The moving end of a cable chain has to travel with a gantry's upright, level and beside it. The upright's face has two vertical slots, 30 apart, with M6 nuts that can sit at any height. Measured from that face and from the middle between the slots, the chain's end plate is 56 wide, from 75 to 131 out. It needs two M4 threads at 89 and 117 out, both 24 to the rear. The chain and its cables weigh about 10 N here and lie on top. People reach past it, and 30 a year are wanted.

A shelf on a post is one bend, so I cut it by laser from 4 mm mild steel and fold it. The shelf reaches 131 mm out, to the chain's far edge, and is 70 mm wide.

The load hardly bends it: 10 × 103 / (70 × 4² / 6) = 5.5 MPa at the bend, and the chain's end sags about 0.05 mm. The thickness is there for the M4 threads, which are tapped straight into the sheet with almost six turns, so no nuts are needed underneath.

The flange turns up 55 mm against the upright. Its two 6.6 mm holes lie 40 mm up, well clear of the bend. The inside radius equals the sheet's thickness.

The piece is tumbled before it is painted black, since hands pass its edges. That only breaks the edges, and a square corner would still jab a hand as the gantry travels. So the shelf's two outer corners and the flange's two upper ones are rounded to 5 mm in the laser's outline.

The model, in CadQuery:

```python
"""Chain bracket: x runs out from the upright's face, y to the rear, and z up from the shelf's underside. The middle between the slots lies at y = 290."""

import math

import cadquery as cq

CLEARANCE = {3: 3.4, 4: 4.5, 5: 5.5, 6: 6.6, 8: 9.0, 12: 13.5}
BED_DEPTH = 2
BAR, BAR_CORES = 60, 15  # 60 x 60, two 8 slots a side, four cores
BASE_Z = 100
BED_Z = BASE_Z - BED_DEPTH
MID_X = -150  # centre line of the gantry
LEG_SPAN = 850
LEG_XS = (MID_X - LEG_SPAN / 2, MID_X + LEG_SPAN / 2)
UNIT_H = 80
Y_UNIT_AT = (385, -625, BED_Z)
REAR_Y = 290
CHAIN_PITCH, CHAIN_W, CHAIN_H, CHAIN_X, CHAIN_Y = 50, 56, 24, 408, -20
CHAIN_LOWER, CHAIN_BEND, CHAIN_UPPER = 8, 4, 14  # links in each stretch
CHAIN_SEAT, CHAIN_END_HOLES = CHAIN_H / 2 + 0.5, [(34, -14), (34, 14)]
BRACKET_T, BRACKET_H, BRACKET_Y = 4, 55, (262, 332)


def chain_headings(y):
    """Each link's heading in the y-z plane with the gantry at y: the bend rolls half as far as the gantry."""
    bend_end = CHAIN_LOWER + CHAIN_BEND - y / 2 / CHAIN_PITCH
    return [180 * min(max((bend_end - k - 0.5) / CHAIN_BEND, 0), 1) for k in range(CHAIN_LOWER + CHAIN_BEND + CHAIN_UPPER)]


CHAIN_PINS = [cq.Vector(CHAIN_X, CHAIN_Y, Y_UNIT_AT[2] + UNIT_H + CHAIN_SEAT)]
for heading in chain_headings(0):
    a = math.radians(heading)
    CHAIN_PINS.append(CHAIN_PINS[-1] + cq.Vector(0, CHAIN_PITCH * math.cos(a), CHAIN_PITCH * math.sin(a)))
BRACKET_AT = (LEG_XS[1] + BAR / 2, 0, CHAIN_PINS[-1].z - CHAIN_SEAT - BRACKET_T)
BRACKET_L, BRACKET_HOLE_Z = CHAIN_X + CHAIN_W / 2 - BRACKET_AT[0], 40

BRACKET_HOLES = [(CHAIN_X - BRACKET_AT[0] + v, CHAIN_PINS[-1].y + u) for u, v in CHAIN_END_HOLES]
BRACKET_SCREW_YS = (REAR_Y - BAR_CORES, REAR_Y + BAR_CORES)

t, width = BRACKET_T, BRACKET_Y[1] - BRACKET_Y[0]

# Section of the bent sheet, with an inside radius of one thickness
result = (
    cq.Workplane("XZ", origin=(0, BRACKET_Y[1], 0))
    .moveTo(BRACKET_L, 0)
    .lineTo(2 * t, 0)
    .tangentArcPoint((0, 2 * t), relative=False)
    .lineTo(0, BRACKET_H)
    .lineTo(t, BRACKET_H)
    .lineTo(t, 2 * t)
    .tangentArcPoint((2 * t, t), relative=False)
    .lineTo(BRACKET_L, t)
    .close()
    .extrude(width)
    .edges("(|Z and >X) or (|X and >Z)")
    .fillet(5)  # hands pass these corners
    .copyWorkplane(cq.Workplane("XY", origin=(0, 0, t)))
    .pushPoints(BRACKET_HOLES)
    .hole(4, t)
    .copyWorkplane(cq.Workplane("YZ", origin=(t, 0, 0)))
    .pushPoints([(y, BRACKET_HOLE_Z) for y in BRACKET_SCREW_YS])
    .hole(CLEARANCE[6], t)
)
```
